The coil of a brake magnet has 4,770 turns of 0.18 mm enamelled wire, about 0.2 mm over the enamel, and has to be wound on something before it goes into its steel cup. The cup's ring groove is 52 mm inside, 80 outside and 21 deep, and is filled with epoxy once the coil is in; the leads leave through a 4 mm hole in the outer wall, centred 3.5 mm above the groove's floor. The coil runs at 90 V DC and up to 120 °C, and must not touch the steel; 10,000 a year.

Every millimetre of wall costs copper, so the walls are as thin as I care to mould: a 1 mm barrel, and cheeks 1 mm thick at the rim. Glass-filled PBT insulates and stands the heat.

The winding room opens outward, so two mould halves part sideways. The cheeks thicken toward the barrel by 3.5 degrees, to about 1.8 mm, which lets the halves draw and stiffens the cheeks against the wire. The corners at the barrel are rounded 0.5.

Wound to 78.5 mm across, the room is about 204 mm² in section. 4,770 turns at 0.2 x 0.2 mm need 191.

Bore and rim stand 0.2 mm off the groove's walls, and the bore narrows slightly to its middle, since a core enters from each end. The height is 19.8 mm, which leaves 1.2 in the groove, 0.8 of it for epoxy over the top.

Past a full rim, the coil couldn't go in with its leads on: they have to pass the lower cheek to reach their hole, and the rim leaves 0.2 mm where each lead is 1.2 thick. So the lower rim has a notch at the hole, 4 mm wide and 0.5 deep, which stops just short of the winding and lies in the middle of one mould half, so that it draws. That leaves 0.7 to the groove's wall, enough for the winding's two ends side by side in 0.6 mm sleeves; the leads are soldered to them below the cheek, and draw the joints into the hole as the bobbin goes down. Each joint needs a shrink sleeve of its own, 0.25 thick, since the hole is bare steel; that makes it about 1.7 across, and the two take 3.4 of the hole's 4 mm.

CAD program (OpenSCAD, mm):

```openscad
// Brake bobbin.

$fn = 180;

MOULD_DRAFT = 0.5;
POT_ID = 52;
POT_OD = 80;
BOBBIN_H = 19.8;
BOBBIN_T = 1;
BOBBIN_PLAY = 0.2;
CHEEK_DRAFT = 3.5;
OUTLET_ANGLE = 75;  // the hole for the leads in the cup's wall
LEAD_NOTCH_W = 4;  // lets the winding's ends past the lower cheek
LEAD_NOTCH_DEPTH = 0.5;  // stops short of the winding

bore = POT_ID / 2 + BOBBIN_PLAY;
rim = POT_OD / 2 - BOBBIN_PLAY;

function cheek(at) = BOBBIN_T + (POT_OD / 2 - at) * tan(CHEEK_DRAFT);

// (radius, z) round the bobbin's winding room, out to r; its cheeks thin toward their rims.
module bobbin_window(r) {
    barrel = bore + BOBBIN_T;
    offset(r = BOBBIN_T / 2, $fn = 48)
        offset(delta = -BOBBIN_T / 2)
            polygon([
                [r, cheek(r)],
                [barrel, cheek(barrel)],
                [barrel, BOBBIN_H - cheek(barrel)],
                [r, BOBBIN_H - cheek(r)]
            ]);
}

module bobbin() {
    difference() {
        rotate_extrude()
            difference() {
                polygon([
                    [bore - BOBBIN_H / 2 * tan(MOULD_DRAFT), BOBBIN_H / 2],
                    [bore, 0],
                    [rim, 0],
                    [rim, BOBBIN_H],
                    [bore, BOBBIN_H]
                ]);
                // runs past the rim, so that only the corners at the barrel are round
                bobbin_window(rim + 2 * BOBBIN_T);
            }

        // through the lower cheek only
        rotate(OUTLET_ANGLE)
            translate([rim - LEAD_NOTCH_DEPTH, -LEAD_NOTCH_W / 2, -BOBBIN_H / 2])
                cube([1, LEAD_NOTCH_W, BOBBIN_H]);
    }
}

bobbin();
```
